Crown of a toy robot's head; it carries the keys. In mm: x sideways and y rearward from the middle of the wheel axle, z from the floor.

- Keys slide down 1.3. Arrows, 7.4 × 8.2, at (0, −4.6), (0, 18.6), (±12.2, 7); round, 8 across at (0, 7) and 6.4 at (±12.2, 18.6), each with a 1.2 rib in front. Flanges stop at z 99. Tops must stay below the head's outline.
- Key board: top z 92.2; 2.2 screws at (±11, −3.5), (±11.5, 26).
- Lower head: seam from z 95.8 at y −20 to 88.8 at the rear, with a 1.2 lip inside. 2.6 × 8 screws through 2 mm seats, at (±33, 17, 89), (±21, −8.5, 99).
- Ear tabs: 7 × 1.8, at y −1, z 91.5, each side.
- Power knob: 7.4 across, slides 2 sideways through the rear, z 88.8.
- Bezel, in front: seam from z 95.8 at y −20, by z 112 at y −23, to the top of the head near y −27.
- Light baffle, behind the eyes: front at y −18.5, top edge 12 wide at z 118.4; the crown keeps it from moving forward.

The crown takes a 90 N upward pull. Height limit z 125. 100,000 a year.

An ABS moulding with 2 mm walls gives the crown and all its inner posts in one piece.

The keys stand in a sunk panel that slopes 22° to the rear, roughly with the head, so their tops stay below its outline. From the panel a sleeve with a 1 mm wall runs down to each key's flange. The flange stops on the sleeve's end, so the key cannot come out. The holes are 0.2 mm larger than the keys all round, and the sleeved holes are 4.6 to 14 mm long, which keeps the keys upright. Slots for the ribs clock the round keys.

Four bosses, 5.2 mm across, take the head screws from below, so none shows on top. A 90 N pull gives 22.5 N a screw on average. Of the 6 mm of screw in a boss about 2 are its point; over the other 4 mm of thread that is 22.5 / (π × 2.6 × 4), about 0.7 MPa. Gussets tie the two rear bosses to the side walls.

Four thinner posts carry the key board. A rebate along the seam takes the lower head's lip.

CAD program (build123d, mm):

```python
"""Head top."""

from functools import cache
from math import cos, hypot, pi, radians, sin, tan
from build123d import *

WALL = 2  # of all shells
DRAFT = 1
FINE_DRAFT = 0.7  # on ribs, bosses and bores
HEAD = [(-36, 35.5, 82.6, 97, 122.5, 2.1, 3), (-32, 37.4, 80.4, 97, 123.6, 2.1, 3), (-28, 39.1, 79.1, 96.6, 124.5, 2.1, 3),
        (-23.5, 40.7, 78.2, 96, 125, 2.1, 2.9), (-20, 41.6, 77.7, 95.2, 124.3, 2.05, 2.9),
        (-16, 42.3, 77.3, 93.8, 120.9, 2.15, 2.9), (-12, 42.8, 77, 92.8, 118.3, 2.3, 2.9), (-5, 43.2, 76.5, 91.7, 115.7, 2.55, 2.9),
        (3, 42.7, 76.2, 90.5, 112.7, 2.85, 2.78), (11, 41, 75.9, 89.6, 109.3, 3.05, 2.58),
        (18, 38, 75.8, 89.1, 106.1, 3.1, 2.42), (24, 33.4, 77, 88.9, 103.5, 3.1, 2.35), (28, 28, 78.6, 88.8, 102.9, 3, 2.32), (31, 21.5, 81.2, 88.8, 102.3, 2.8, 2.3),
        (32.7, 14.5, 83.6, 88.8, 99.6, 2.5, 2.2), (33.5, 7.5, 86, 88.8, 94, 2.2, 2.1)]
BROW = [(-29, 128), (-24.8, 119.7), (-23, 112), (-21.8, 104), (-21.3, 98.5)]  # seam between bezel and head top: y, z
CHIN = (-20.9, 55)  # toward which a seam between bezel and head bottom runs
CROWN_SEAM = [(-20, 95.8), (-17, 94.1), (-11.4, 92.7), (0, 90.9), (10, 89.7), (22, 89), (34, 88.8), (45, 88.8)]  # between head top and bottom
EAR = (-1, 91.5)
EAR_R = 10.4
EAR_BACK = [(76, 39.4, 1.5), (81, 42, 1.5), (84.5, 43.25, 1.5), (91.5, 44, 1.5), (97, 43.4, 1.5), (101, 42.1, 1.6),
            (105, 39.8, 2.1), (109, 38, 2.7), (114, 37.4, 2.6), (118, 37.3, 2.2)]  # z, x, thickness
EAR_TAB = (3.5, 90.6, 92.4)  # half width, bottom, top
EAR_POCKET = (2.2, 1.9)  # over the tab, and it hides the head top's gate: half width, height
BIG, SMALL = (2.6, 8, 2.05, 2.9, 5.2), (2.2, 6.5, 1.7, 2.5, 4.4)
HEAD_SCREWS = [(33, 17, 89), (-33, 17, 89), (21, -8.5, 99), (-21, -8.5, 99)]
LAP = 1.2  # height of the lip in a seam
PANEL_CENTRE, PANEL_SIZE, PANEL_SLOPE = (0, 7, 108.4), (38, 34), 0.41  # the sunk floor that the keys stand in
KEYS = {"forward": (0, -4.6, -90), "back": (0, 18.6, 90), "left": (12.2, 7, 0), "right": (-12.2, 7, 180), "confirm": (0, 7, None), "action": (12.2, 18.6, None), "cancel": (-12.2, 18.6, None)}
KEY_FLANGE, KEY_PLAY, KEY_DRAFT, SLEEVE = (97.9, 99), 0.2, 0.6, 1  # each key slides in a sleeve that reaches from the panel down to its flange
KEY_RIB = (1.2, 2.7)  # clocks a round key: width, height
KEY_BOARD_Z = 91
THIN_BOARD = 1.2
KEY_POSTS = [(11, -3.5), (-11, -3.5), (11.5, 26), (-11.5, 26)]
KNOB_Z = 88.8
KNOB_D = 7.4
NAPE = 34.1
SWITCH_THROW = 2
BAFFLE_Y = (-18.5, -17)


def along(rows, at):
    """The row at `at` in the first column, on curves that pass through the rows and never overshoot them."""
    k = max(0, min(len(rows) - 2, sum(r[0] <= at for r in rows) - 1))
    rate = lambda i: [(v - u) / (rows[i + 1][0] - rows[i][0]) for u, v in zip(rows[i], rows[i + 1])]
    slope = lambda i: [2 * p * q / (p + q) if p * q > 0 else 0 for p, q in zip(rate(max(i - 1, 0)), rate(min(i, len(rows) - 2)))]
    h = rows[k + 1][0] - rows[k][0]
    t = (at - rows[k][0]) / h
    return [(1 + 2 * t) * (1 - t) ** 2 * a + t * (1 - t) ** 2 * h * p + t * t * (3 - 2 * t) * b + t * t * (t - 1) * h * q for a, b, p, q in zip(rows[k], rows[k + 1], slope(k), slope(k + 1))]


def spaced(rows, count, columns):
    """So many rows at even steps, measured over the given columns."""
    run = [0]
    for a, b in zip(rows, rows[1:]):
        run.append(run[-1] + max(hypot(b[0] - a[0], b[c] - a[c]) for c in columns))
    return [along([(s, *r) for s, r in zip(run, rows)], run[-1] * k / (count - 1))[1:] for k in range(count)]


def turns(count, first=pi / 2):
    return [first + 2 * pi * k / count for k in range(count)]


def oval(turn, above, below=None):
    """A point of the unit outline; a fullness of 2 is an ellipse, 4 nearly square."""
    n = above if sin(turn) >= 0 or below is None else below
    r = (abs(cos(turn)) ** n + abs(sin(turn)) ** n) ** (-1 / n)
    return r * cos(turn), r * sin(turn)


def arch(turn, half, bottom, mid, top, above, below):
    """x and z of an outline that is widest at mid."""
    u, v = oval(turn, above, below)
    return half * u, mid + v * (top - mid if v > 0 else mid - bottom)


def skin(rings, grow=0, ends=None, ruled=False):
    """A solid lofted through rings of points, grown by so much along its normals; ends is the way that its two flat ends face."""
    rings = [[Vector(p) for p in ring] for ring in rings]
    last, count = len(rings) - 1, len(rings[0])
    if grow:
        normals = [[(ring[(j + 1) % count] - ring[j - 1]).cross(rings[min(i + 1, last)][j] - rings[max(i - 1, 0)][j]).normalized() for j in range(count)] for i, ring in enumerate(rings)]
        middle = rings[last // 2]
        way = grow if sum(n.dot(p - middle[j - count // 2]) for j, (p, n) in enumerate(zip(middle, normals[last // 2]))) > 0 else -grow
        rings = [[p + n * way for p, n in zip(ring, ns)] for ring, ns in zip(rings, normals)]
        for i in (0, last):
            level = sum(p.dot(Vector(ends)) for p in rings[i]) / count
            rings[i] = [p + Vector(ends) * (level - p.dot(Vector(ends))) for p in rings[i]]
    if ruled:
        hoops = [Edge.make_spline(ring + ring[:1], parameters=list(range(count + 1))) for ring in rings]
        sides, rims = [Face.make_surface_from_curves(a, b) for a, b in zip(hoops, hoops[1:])], [hoops[0], hoops[-1]]
    else:
        sides = [Face.make_surface_from_array_of_points([ring + ring[:1] for ring in rings], tol=0.01, min_deg=3)]
        rims = [edge for edge in sides[0].edges() if (edge @ 0 - edge @ 1).length < 1e-5]
    return Solid(Shell(sides + [Face(Wire([rim])) for rim in rims]))


def head_rings(count=40):
    return [[(x, row[0], z) for x, z in (arch(t, *row[1:]) for t in turns(count, -pi / 2))] for row in spaced(HEAD, 34, (1, 4))]


@cache
def head(grow=0):
    return skin(head_rings(), grow, (0, 1, 0))


def post(tip, root, d, draft=FINE_DRAFT):
    """A round boss or core pin, d across at its tip and thicker toward its root."""
    way = Vector(root) - Vector(tip)
    seat = Plane(origin=tip, z_dir=way)
    return Solid.make_cone(d / 2, d / 2 + way.length * tan(radians(draft)), way.length, seat) if draft else Solid.make_cylinder(d / 2, way.length, seat)


def pilot(mouth, bottom, screw):
    """The drafted hole in which a screw forms its thread."""
    return post(bottom, mouth, screw[2] + 0.08 - 2 * (Vector(bottom) - Vector(mouth)).length * tan(radians(FINE_DRAFT)))


def slab(x, y, z, tip=None, draft=FINE_DRAFT):
    """A block between the given limits; with tip ("+Z", "-Y", ...) it is a rib that has this size at that end and grows toward its root."""
    x, y, z = sorted(x), sorted(y), sorted(z)
    if tip is None:
        return Solid.make_box(x[1] - x[0], y[1] - y[0], z[1] - z[0], Plane(origin=(x[0], y[0], z[0])))
    k = "XYZ".index(tip[1])
    levels, u, v = ((x, y, z)[(k + i) % 3] for i in range(3))
    wires = []
    for level, more in zip(levels[:: 1 if tip[0] == "-" else -1], (0, (levels[1] - levels[0]) * tan(radians(draft)))):
        corners = [(level, u[0] - more, v[0] - more), (level, u[1] + more, v[0] - more), (level, u[1] + more, v[1] + more), (level, u[0] - more, v[1] + more)]
        wires.append(Wire.make_polygon([c[-k:] + c[:-k] for c in corners]))
    faces = [Face(wire) for wire in wires] + [Face(Wire.make_polygon([a @ 0, a @ 1, b @ 1, b @ 0])) for a, b in zip(*(wire.edges() for wire in wires))]
    return Solid(Shell(faces))


@cache
def inside_ears(grow=0, share=0):
    """All that lies between the backs of the two ears; with a share of 1, between their faces."""
    line = [(x + share * thick + grow, z) for z, x, thick in (along(EAR_BACK, z) for z in range(76, 119, 3))]
    with BuildPart() as zone:
        with BuildSketch(Plane.XZ):
            with BuildLine():
                Spline(*line)
                Spline(*[(-x, z) for x, z in line])
                Line(line[0], (-line[0][0], line[0][1]))
                Line(line[-1], (-line[-1][0], line[-1][1]))
            make_face()
        extrude(amount=20, both=True)
    return zone.part


@cache
def ear_pads(inset):
    """The swellings of the head under the ears."""
    disc = [(EAR[0] + (EAR_R - inset) * cos(radians(a)), EAR[1] + (EAR_R - inset) * sin(radians(a))) for a in (-90, -60, -30, 0)]
    top = [(7.7 - inset, 97.8 - inset / 3), (5.6 - inset, 103 - inset / 2), (1.5, 107.6 - inset * 1.3), (-3.4 + inset * 0.8, 105.6 - inset * 0.8),
           (-7 + inset * 0.8, 101.8 - inset * 0.6), (-9.7 + inset, 97.4 - inset / 3)]
    with BuildPart() as pads:
        with BuildSketch(Plane.YZ):
            with BuildLine():
                Spline(*disc, *top, *[(2 * EAR[0] - y, z) for y, z in disc[:0:-1]], periodic=True)
            make_face()
        extrude(amount=50, both=True)
        add(inside_ears(-0.06 if inset < 1 else -WALL), mode=Mode.INTERSECT)
        add(slab((-31, 31), (-20, 20), (70, 120)), mode=Mode.SUBTRACT)
    return pads.part


@cache
def head_zone(part, lift=0):
    """What belongs to the "bezel", the "top" or the "bottom" of the head."""
    corner, end = CROWN_SEAM[0], CROWN_SEAM[-1]
    with BuildPart() as zone:
        with BuildSketch(Plane.YZ.shift_origin((0, 0, lift))):
            with BuildLine():
                if part != "bottom":
                    Spline(*BROW, corner)
                if part != "bezel":
                    Spline(*CROWN_SEAM)
                Polyline({"bezel": [corner, CHIN, (-50, CHIN[1]), (-50, BROW[0][1]), BROW[0]], "top": [end, (end[0], BROW[0][1]), BROW[0]],
                          "bottom": [end, (end[0], CHIN[1]), CHIN, corner]}[part])
            make_face()
        extrude(amount=60, both=True)
    return zone.part


def head_lap(grow, height):
    with BuildPart() as lip:
        add(slab((-60, 60), (-15 - height, 30), (86, 100)))
        add(slab((height - 26, 26 - height), (20, 40), (85, 101)), mode=Mode.SUBTRACT)
        add(head_zone("bottom", height), mode=Mode.INTERSECT)
        add(head(grow), mode=Mode.INTERSECT)
        add(slab((-60, 60), (EAR[0] - EAR_R + height - LAP, EAR[0] + EAR_R - height + LAP), (86, 100)), mode=Mode.SUBTRACT)
    return lip.part


def nape(grow=0):
    """The pad round the switch knob."""
    with BuildPart() as pad:
        with BuildSketch(Plane.XZ.offset(-NAPE - grow)):
            with Locations((0, KNOB_Z - 0.1)):
                RectangleRounded(18.4 + 2 * grow, 11 + 1.6 * grow, 3.6 + grow * 1.4)
        extrude(amount=7, taper=-3)
        for up in (1, -1):
            split(bisect_by=Plane(origin=(0, NAPE + grow - 0.01, KNOB_Z), z_dir=(0, 1, up * tan(radians(DRAFT)))), keep=Keep.BOTTOM)
    return pad.part


def panel_plane(lift=0):
    return Plane(origin=Vector(PANEL_CENTRE) + (0, 0, lift), x_dir=(1, 0, 0), z_dir=(0, PANEL_SLOPE, 1))


def panel_z(y, lift=0):
    return PANEL_CENTRE[2] + lift - PANEL_SLOPE * (y - PANEL_CENTRE[1])


def panel(grow=0):
    with BuildPart() as pit:
        with BuildSketch(Plane.XY.offset(96)):
            with Locations(PANEL_CENTRE[:2]):
                RectangleRounded(PANEL_SIZE[0] - 1 + 2 * grow, PANEL_SIZE[1] - 1 + 2 * grow, 7 + grow)
        extrude(amount=30, taper=-2)
        split(bisect_by=panel_plane(-grow * 1.05))
    return pit.part


def key_radius(name):
    return 4 if name == "confirm" else 3.2


def key_rib(name, grow=0):
    """The rib on the front of a round key, or its slot in the sleeve: the key goes in one way only."""
    x, y, _ = KEYS[name]
    half, edge = KEY_RIB[0] / 2 + grow, y - key_radius(name)
    return slab((x - half, x + half), (edge - 0.75 - 4 * grow, edge + 0.5), (KEY_FLANGE[1] - 0.3, KEY_FLANGE[1] + KEY_RIB[1] + grow), "+Z")


def key_outline(name, grow=0):
    """A rounded arrowhead that points the way, or a disc."""
    x, y, turn = KEYS[name]
    with BuildSketch() as outline:
        with Locations(Location((x, y), turn or 0)):
            if turn is None:
                Circle(key_radius(name) + grow)
            else:
                Polygon((-2.2, -2.8), (0, -2.8), (2.6, 0), (0, 2.8), (-2.2, 2.8), align=None)
        if turn is not None:
            offset(amount=1.3 + grow)
    return outline.sketch


@cache
def head_shell():
    with BuildPart() as inside:
        add(head(-WALL))
        add(ear_pads(WALL + 0.3))
        add(nape(-1.8))
        add(panel(WALL), mode=Mode.SUBTRACT)
    with BuildPart() as outside:
        add(head())
        add(ear_pads(0.3))
        add(nape())
        add(panel(), mode=Mode.SUBTRACT)
    with BuildPart() as openings:
        with BuildSketch(Plane.XZ.offset(-31)):
            with Locations((0, KNOB_Z)):
                SlotCenterToCenter(SWITCH_THROW, KNOB_D + 0.4)
        extrude(amount=-6)
        add([slab((end * 40, end * 47), (EAR[0] - EAR_TAB[0] - 0.1, EAR[0] + EAR_TAB[0] + 0.1), (EAR_TAB[1] - 0.1, EAR_TAB[2] + 0.1)) for end in (1, -1)])
    return outside.part, inside.part, openings.part


outside, inside, openings = head_shell()
with BuildPart() as fittings:
    add([post((x, y, z), (x, y, 125), BIG[4]) for x, y, z in HEAD_SCREWS])
    add([slab((x * 1.05, x * 1.3), (y - 0.6, y + 0.6), (z + 2, 125), "-Z") for x, y, z in HEAD_SCREWS[:2]])
    add([post((x, y, KEY_BOARD_Z + THIN_BOARD), (x, y, 125), SMALL[4]) for x, y in KEY_POSTS])
    add(slab((-6, 6), (BAFFLE_Y[0] - 0.15, BAFFLE_Y[0] - 1.3), (116.5, 125), "-Z"))
    for name in KEYS:
        extrude(Plane.XY.offset(KEY_FLANGE[1]) * key_outline(name, KEY_PLAY + SLEEVE), amount=panel_z(KEYS[name][1], 2) - KEY_FLANGE[1], taper=-KEY_DRAFT)
    add(head(-WALL / 2 + 0.2), mode=Mode.INTERSECT)
    add(panel(0.5), mode=Mode.SUBTRACT)
with BuildPart() as top:
    add(outside)
    add(head_zone("top"), mode=Mode.INTERSECT)
    add(head_lap(-WALL / 2 + 0.05, LAP + 0.15), mode=Mode.SUBTRACT)
    add(inside, mode=Mode.SUBTRACT)
    add(fittings.part)
    half, high = (size - 0.4 for size in EAR_POCKET)
    add(slab((43, along(EAR_BACK, EAR[1])[1]), (EAR[0] - half, EAR[0] + half), (EAR_TAB[2], EAR_TAB[2] + high), "+Z"))  # a flat for the gate
    add(openings, mode=Mode.SUBTRACT)
    for name in KEYS:
        extrude(Plane.XY.offset(KEY_FLANGE[1] - 0.1) * key_outline(name, KEY_PLAY), amount=panel_z(KEYS[name][1], 4) - KEY_FLANGE[1], taper=KEY_DRAFT, mode=Mode.SUBTRACT)
    add([key_rib(name, KEY_PLAY) for name, (_, _, turn) in KEYS.items() if turn is None], mode=Mode.SUBTRACT)
    holes = [pilot((x, y, z - 0.1), (x, y, z + 7.5), BIG) for x, y, z in HEAD_SCREWS]
    add(holes + [pilot((x, y, KEY_BOARD_Z + 1), (x, y, min(panel_z(y, -2.3), 102)), SMALL) for x, y in KEY_POSTS], mode=Mode.SUBTRACT)

result = top.part
```
